- Clamps the tail of a replaceable fuse link to the swinging foot of its holder, and carries 100 A between them.
- Foot: a bronze bar 12 mm thick, tapped M8 right through. The stud stays in it for life.
- Tail: loose copper strand, 20 mm² and 5 mm thick, laid in one turn 16 mm across. It is squeezed to 4 mm under an 18 × 1.6 mm washer, a 1.5 mm conical washer and an M6 nut.
- The tail is pulled with at most 45 N.
- A line worker changes the link on the ground, with a spanner and often in gloves. Undoing the nut must not unscrew the stud.
- Outdoors for decades.
- 20,000 a year.

The nut is undone at every link change, so the fixed end has to hold better than the moving one. I give the bar end an M8 thread and the nut end M6. M8 can be tightened harder, using the 10 mm hexagon between them, and so it stays put when the nut is turned.

Loose strand spreads when it is squeezed. The collar is therefore a shallow cup, 18.5 mm outside, with a 1 mm lip round a 16 mm floor that takes the whole turn.

The M8 end goes 11 mm into the 12 mm bar. The 1.5 mm next to the hexagon is unthreaded and 7.2 mm thick, and the rolled thread's last turn before it is shallow and 1.25 mm long. A plain tapped hole is at most 6.9 mm wide inside its thread, so the hexagon would stop up to 2.75 mm short of the bar and couldn't be tightened against it. I therefore ask the foot's designer to counterbore the bar's hole 8.4 mm wide and 3 mm deep on the hexagon's side, which still leaves 8 mm of thread engaged. The M6 end is 15 mm longer than the clamped stack needs, so the nut can be backed well off for the new tail and still stay on the stud.

The hexagon has 87 mm², or 1.2 A/mm². Phosphor bronze conducts, resists weather and is ductile enough to be headed from wire. Heading forms cup and hexagon without chips, and both threads are rolled.

CAD program (OpenSCAD, mm):

```openscad
// Clamp stud.

$fn = 96;

STUD_NECK = 5.5;
STUD_COLLAR = 3;
STUD_L = 36;
STUD_IN = 11;
TAIL_LOOP = 16;
STUD_HEX = 10;
CUP_D = 18.5;  // the collar is a cup that takes the whole turn
CUP_LIP = 1;
STUD_THREADS = [[8, -STUD_IN, -1.5], [6, STUD_NECK + STUD_COLLAR + 2, STUD_L]];  // the plain 1.5 mm needs the counterbore asked for in the bar

// The radius of a shank before its thread is rolled.
BLANK_R8 = 3.59;
BLANK_R6 = 2.67;

eps = 0.01;

STUD_CUP = [
    [CUP_D / 2, STUD_NECK],
    [CUP_D / 2, STUD_NECK + STUD_COLLAR + CUP_LIP],
    [TAIL_LOOP / 2 + 0.3, STUD_NECK + STUD_COLLAR + CUP_LIP],
    [TAIL_LOOP / 2, STUD_NECK + STUD_COLLAR],
    [BLANK_R6, STUD_NECK + STUD_COLLAR]
];

module stud() {
    rotate_extrude()
        polygon(concat(
            [[0, -STUD_IN], [BLANK_R8, -STUD_IN], [BLANK_R8, STUD_NECK]],
            STUD_CUP,
            [[BLANK_R6, STUD_L], [0, STUD_L]]
        ));

    // hexagon, run slightly into the collar
    cylinder(r = STUD_HEX / 2 / cos(30), h = STUD_NECK + eps, $fn = 6);

    for (t = STUD_THREADS)
        translate([0, 0, t[1]])
            cylinder(d = t[0], h = t[2] - t[1]);
}

stud();
```
